When a pool robot is lifted out, the water in its hull must leave through two windows in the floor, which have to stay shut while it works, when the pump's suction pulls inward. Measured from the middle of a row of three 3.5 mm screws (at 0 and 66 mm to each side), each window runs from 8 to 80 mm sideways and from 11 to 23 mm rearward, and a steel strip under the floor, 84 mm to each side, covers everything from 23 mm ahead to 7 mm behind the screws. Design the closure for chlorinated water and a head of 100 mm when lifted; 20,000 a year.

A sheet that bends needs no hinge or spring, so I cut one flap for both windows from 1.5 mm EPDM, which stands chlorine. It is 168 × 50 mm: as wide as the strip, and 4 mm past the windows at the sides and rear. The strip clamps the front 30 mm and the last 20 mm are free.

A 100 mm head gives 1 kPa on 1,730 mm², or 1.7 N. With rubber of about 5 MPa modulus the free edge drops some 6 mm, enough to drain. Under water the free part weighs less than 0.01 N and sags a few hundredths of a millimetre, so it lies shut before the suction helps. Three 4.2 mm holes clear the screws. The outline is flat with 3 mm corners, so a simple die cuts it.

CAD program (CadQuery, mm):

```python
"""Drain flap."""

import cadquery as cq

BIG, SMALL = 4.2, 3.5
CLEAR = {BIG: 4.8, SMALL: 4.2}
DRAIN_X = (8, 80)
DRAIN_Y = (296, 308)
DRAIN_SCREW_Y = 285
DRAIN_SCREWS = (-66, 0, 66)
DRAIN_FLAP_T = 1.5
STRIP_Y = (-23, 7)  # from its screws

DRAIN_HOLES = [(x, 0) for x in DRAIN_SCREWS]
x1 = DRAIN_X[1] + 4
y0, y1 = STRIP_Y[0], DRAIN_Y[1] - DRAIN_SCREW_Y + 4

result = (
    cq.Workplane("XY")
    .center(0, (y0 + y1) / 2)
    .rect(2 * x1, y1 - y0)
    .extrude(DRAIN_FLAP_T)
    .edges("|Z")
    .fillet(3)
    .faces(">Z")
    .workplane(origin=(0, 0, DRAIN_FLAP_T))
    .pushPoints(DRAIN_HOLES)
    .hole(CLEAR[SMALL])
)
```
